- Insulates the front end of one stator tooth and shapes the coil that a machine winds over it.
- Datum: the tooth's end face, with the motor's axis as origin and x along the tooth.
- Tooth: 3.8 mm wide from x = 14.8 to 23; inside that a tip 5.8 mm wide, down to the 27.5 mm stator bore; outside it the yoke, to 52.1 mm diameter. The next teeth stand 30° away.
- Two pegs, 1.8 mm square and 0.2 high, stand on the face at x = 15.4 and 22.7.
- Wire: 0.6 mm over enamel, up to six layers.
- A slot liner, 0.15 mm thick, lies on each side of the tooth. It runs 2.5 mm past the end face, and 6.6 mm along the yoke at x = 23, from 2.5 mm beside the tooth's middle to the slot's middle.
- A rotor turns inside, 26.7 mm across. Earthed metal lies beyond radius 24.8 and 10.3 mm ahead.
- 240 V, winding to about 130 °C, varnished later.
- Any plastic mould must open straight. 60,000 a year.

The cap stays against a hot winding and takes the wire's pull, so it is moulded in PPS with 40% glass. Its walls are drafted 0.6° from the face that lies on the iron, and the mould opens straight.

A bridge as wide as the tooth lifts the wire 3 mm off the iron. Its edges are rounded by 0.9 mm to spare the enamel. Six layers stand 3.6 mm high. The outer wall, 6.9 mm high and 10 mm wide, gives them 3.9 mm and keeps them off the earthed metal. With the liners, six layers on both sides of the tooth are 11.3 mm wide, so the outermost passes each end of the wall by about 0.65 mm; there only the slot liner screens it. On the rotor's side a lip 5.5 mm high and 6.2 mm wide holds the turns back; the 30° pitch leaves about 7.4 mm there.

The inside follows a 27.6 mm circle, just outside the stator's bore, and the outside stops at 49 mm. Two pits, 1.88 mm square and 0.28 mm deep, drop over the pegs and keep the cap from sliding. They have 0.08 mm of play and do not grip, so the cap must be pressed against the iron until the first turns hold it; varnish then fixes it.

The part in CadQuery (millimetres):

```python
"""Tooth cap. At the front; it sits on the first lamination's pegs."""

import math
import cadquery as cq

TOOTH_WIDTH = 3.8
TIP_BACK = 14.8
SLOT_FLOOR = 23
DIMPLE_WIDTH = 1.8
DIMPLE_HEIGHT = 0.2
TOOTH_DIMPLES = [(15.4, 0), (22.7, 0)]
CAP_D = 49
CAP_BORE = 27.6
CAP_WALL_WIDTH = 10
CAP_LIP_WIDTH = 6.2
CAP_LIP_HEIGHT = 5.5
CAP_BRIDGE, CAP_BRIDGE_EDGE, CAP_FILLET, CAP_DRAFT, CAP_POST_HEIGHT, CAP_PLAY = 3, 0.9, 0.4, 0.6, 10.3, 0.08
COIL_HEAD = 3.9
END_TURN = CAP_BRIDGE + COIL_HEAD


def tan(degrees):
    return math.tan(math.radians(degrees))


def drafted_block(x, width, height):
    """A block with rounded corners and drafted sides, centred on x."""
    outline = cq.Sketch().rect(TOOTH_WIDTH, width).vertices().fillet(CAP_FILLET)
    return cq.Workplane("XY", origin=(x, 0, 0)).placeSketch(outline).extrude(height, taper=CAP_DRAFT)


# The wall over the yoke and the lip over the tip keep the coil's head in
wall = drafted_block(SLOT_FLOOR + TOOTH_WIDTH / 2, CAP_WALL_WIDTH, END_TURN)
lip = drafted_block(TIP_BACK - TOOTH_WIDTH / 2, CAP_LIP_WIDTH, CAP_LIP_HEIGHT)

lean = CAP_POST_HEIGHT * tan(CAP_DRAFT)
ring = (
    cq.Workplane("XZ")
    .polyline([
        (CAP_BORE / 2, 0),
        (CAP_D / 2, 0),
        (CAP_D / 2 - lean, CAP_POST_HEIGHT),
        (CAP_BORE / 2 + lean, CAP_POST_HEIGHT),
    ])
    .close()
    .revolve(360, (0, 0), (0, 1))
)

# The bridge that the wire is wound over
half, bridge_lean = TOOTH_WIDTH / 2, CAP_BRIDGE * tan(CAP_DRAFT)
bridge_section = (
    cq.Sketch()
    .polygon([
        (-half, 0),
        (half, 0),
        (half - bridge_lean, CAP_BRIDGE),
        (bridge_lean - half, CAP_BRIDGE),
        (-half, 0),
    ])
    .vertices(">Y")
    .fillet(CAP_BRIDGE_EDGE)
)
bridge = (
    cq.Workplane("YZ", origin=(TIP_BACK - 0.5, 0, 0))
    .placeSketch(bridge_section)
    .extrude(SLOT_FLOOR - TIP_BACK + 1)
)

# Where the bridge meets the lip and the wall
lip_joint, wall_joint = (
    cq.selectors.BoxSelector((x - 0.1, -half - 0.1, 0.01), (x + 0.1, half + 0.1, CAP_BRIDGE + 0.1))
    for x in (TIP_BACK, SLOT_FLOOR)
)

dimples = (
    cq.Workplane("XY")
    .pushPoints(TOOTH_DIMPLES)
    .rect(DIMPLE_WIDTH + CAP_PLAY, DIMPLE_WIDTH + CAP_PLAY)
    .extrude(DIMPLE_HEIGHT + CAP_PLAY)
)

result = (
    wall.union(lip)
    .intersect(ring)
    .union(bridge)
    .edges(lip_joint + wall_joint)
    .fillet(CAP_FILLET)
    .cut(dimples)
)
```
